- Links a hip's camshaft to the leg through a side hinge. One hub must fit either hip.
- Datum: hip axis, thigh upright; the hub's mid-plane.
- Shaft: 12 mm square, three corners R2.6 and one R5, which points 41° below straight back. A 52 mm cap clamps the hub at 6 mm thickness.
- Stop: a dowel 6 × 10 mm, 18 mm below the axis, stands 4 mm out toward the hip.
- Hip case: 26 mm radius, 0.5 mm inward of the hub. Behind it a spring case reaches 12.5 mm below the axis. The hub swings 25° back, 125° forward.
- Hinge: fore-and-aft, 35 mm below; 6 mm pin, two flanged bushes, 8 mm outside. The socket's fork is 26.2 mm wide inside, 38 outside.
- Socket's stop faces, 7.5 to 11.5 mm from the pin: outer 25° below level, inner level. Travel 50° out, 25° in.
- Loads: 12.6 N m at the hip, 14 N m at the hinge stops.
- 2,000 a year.

Two stops and a hinge load a small piece hard, so it is milled from 7075 bar and anodised.

A 6 mm disc fits under the cap. The dowel's 700 N act 5.25 mm from the disc's middle, and the 0.4 mm lead-ins leave 5.2 mm of bore to bear them: 700 / (6 × 5.2) × (1 + 6 × 5.25 / 5.2) = 158 MPa at the edge of its seat, under a third of 7075's yield of about 500 MPa. The dowel hole has a lead-in on both faces, so the hub can be turned over for the other hip.

Below the disc the piece thickens to 21 mm, to carry the lug and stop faces. This part is cut back to 26.5 mm radius to clear the hip case.

The hub's stop faces both rise 25° from level. Against the socket's faces that gives 50° and 25°, and keeps the hub symmetric. They bear 14 / 0.0095 = 1.5 kN on 47 mm², or 31 MPa.

The lug is 24 mm wide, which leaves room for both bush flanges in the fork. A curved window lightens the upper half, hidden by the cap.

The model, in build123d:

```python
"""Thigh hub. x runs backward, y up, and z along the hip axis from the mid-plane."""

import math
from build123d import *

LEFT, RIGHT = SIDES = (1, -1)
ASSIST_FROM = 25  # the spring works behind this flexion; ahead of it the thigh is free, for sitting and stairs
HINGE_OUT = 50
LEAD = 0.4  # lead-in of bores, pins and spigots
TIGHT = 0.02  # what a hole is reamed under an m6 dowel
HIP_R = 26
STOP_R = 18
STOP_PIN = (6, 10)
HUB_T, HUB_GAP = 6, 0.5
HUB_WINDOW = (17.5, 5, 175, 10)  # radius, from, to, width: lightens the half that carries nothing, under the cap
CAM_HALF = 66
SQUARE = 12
SQUARE_CORNER = 2.6
SQUARE_KEY = 5
SQUARE_PLAY = 0.1
HINGE_DROP = 35
HINGE_BUSH = (6, 8, 10, 12)
LUG_W, LUG_R, LUG_BLEND, HUB_TAPER_END = 24, 6, 4.3, 7.5
BUTT_R, BUTT_TOP, BUTT_EDGE = (7.5, 11.5), 10, 3  # the stops are flat radial faces between these radii: 14 N m is 1.5 kN on 47 mm2
SOCKET_W = 38
NOSE_ANGLE = ASSIST_FROM - CAM_HALF  # the square's blunt corner from straight back, with the thigh upright
BUTT_ANGLE = HINGE_OUT / 2  # of the hub's faces, above the level of the pin
BUTT_T = 2 * BUTT_R[1] * math.cos(math.radians(BUTT_ANGLE))
FLIP = Rot(180, 0, 0)


def sin(angle):
    return math.sin(math.radians(angle))


def both_sides(half):
    """A symmetric outline from its half."""
    return half + [(-x, y) for x, y in reversed(half) if x]


def turned(*profile):
    """A solid of revolution about z from its (radius, z) corners."""
    with BuildPart() as round_piece:
        with BuildSketch(Plane.XZ):
            Polygon(*profile, align=None)
        revolve(axis=Axis.Z)
    return round_piece.part


def seat(d, depth):
    """A bore with its lead-in, going down from z = 0."""
    return turned((0, 0), (0, -depth), (d / 2, -depth), (d / 2, -LEAD), (d / 2 + LEAD, 0))


def arc_slot(radius, start, end, width):
    with BuildSketch() as slot:
        with BuildLine() as middle:
            CenterArc((0, 0), radius, start, end - start)
        SlotArc(middle.wire(), width)
    return slot.sketch


def drive_square(play=0):
    """The camshaft's square, with its blunt corner on the x axis."""
    with BuildSketch() as square:
        Rectangle(SQUARE + play, SQUARE + play, rotation=45)
        corners = square.vertices().sort_by(Axis.X)
        fillet(corners[:-1], SQUARE_CORNER + play / 2)
        fillet(square.vertices().sort_by(Axis.X)[-1], SQUARE_KEY + play / 2)
    return square.sketch


def hub_outline():
    with BuildSketch() as outline:
        corner = Vector(SOCKET_W / 2, HUB_TAPER_END - HINGE_DROP)
        touch = Vector(HIP_R, 0).rotate(Axis.Z, math.degrees(math.atan2(corner.Y, corner.X) + math.acos(HIP_R / corner.length)))
        Circle(HIP_R)
        Polygon(*both_sides([(corner.X, -HINGE_DROP - LUG_R), (corner.X, corner.Y), (touch.X, touch.Y)]), align=None)
    return outline.sketch


def hub_butt():
    """The thick end that carries the lug and the stops, clear of the housing and the cap."""
    with BuildSketch() as butt:
        with Locations((0, -HINGE_DROP - LUG_R)):
            Rectangle(SOCKET_W, LUG_R + BUTT_TOP, align=(Align.CENTER, Align.MIN))
        Circle(HIP_R + HUB_GAP, mode=Mode.SUBTRACT)
    return butt.sketch


def swing_room(beside_lug):
    """What the socket sweeps below the hub's two stop faces, seen along the pin: round the lug, or beside it."""
    far = Vector(2 * BUTT_R[1], 0).rotate(Axis.Z, BUTT_ANGLE)
    with BuildSketch(Plane.ZY.shift_origin((0, -HINGE_DROP, 0))) as room:
        Polygon(*both_sides([(far.X, -3 * LUG_R), (far.X, far.Y), (0, 0)]), align=None)
        if beside_lug:
            Circle(BUTT_R[0])
        else:
            Circle(LUG_R, mode=Mode.SUBTRACT)
            fillet([v for v in room.vertices() if 0 < v.Y < LUG_R], LUG_BLEND)
    return room.sketch


def hub_square():
    return drive_square(SQUARE_PLAY).rotate(Axis.Z, NOSE_ANGLE)


with BuildPart() as hub:
    extrude(hub_outline(), HUB_T / 2, both=True)
    extrude(hub_butt(), BUTT_T / 2, both=True)
    with Locations(*[Pos(0, BUTT_TOP - HINGE_DROP, way * BUTT_T / 2) * Rot(45, 0, 0) for way in SIDES]):
        Box(SOCKET_W, 2 * BUTT_EDGE * sin(45), 2 * BUTT_EDGE * sin(45), mode=Mode.SUBTRACT)
    extrude(swing_room(False), SOCKET_W, both=True, mode=Mode.SUBTRACT)
    for way in SIDES:
        extrude(swing_room(True).moved(Pos(way * LUG_W / 2, 0, 0)), LUG_W, dir=(way, 0, 0), mode=Mode.SUBTRACT)
    for cut in (hub_square(), arc_slot(*HUB_WINDOW)):
        extrude(cut, HUB_T, both=True, mode=Mode.SUBTRACT)
    with Locations(Pos(0, -STOP_R, HUB_T / 2), Pos(0, -STOP_R, -HUB_T / 2) * FLIP):
        add(seat(STOP_PIN[0] - TIGHT, HUB_T / 2), mode=Mode.SUBTRACT)
    with Locations(Plane((0, -HINGE_DROP, 0), z_dir=(1, 0, 0))):
        Hole(HINGE_BUSH[1] / 2)  # 8 H7 for two flanged bushes

result = hub.part
```
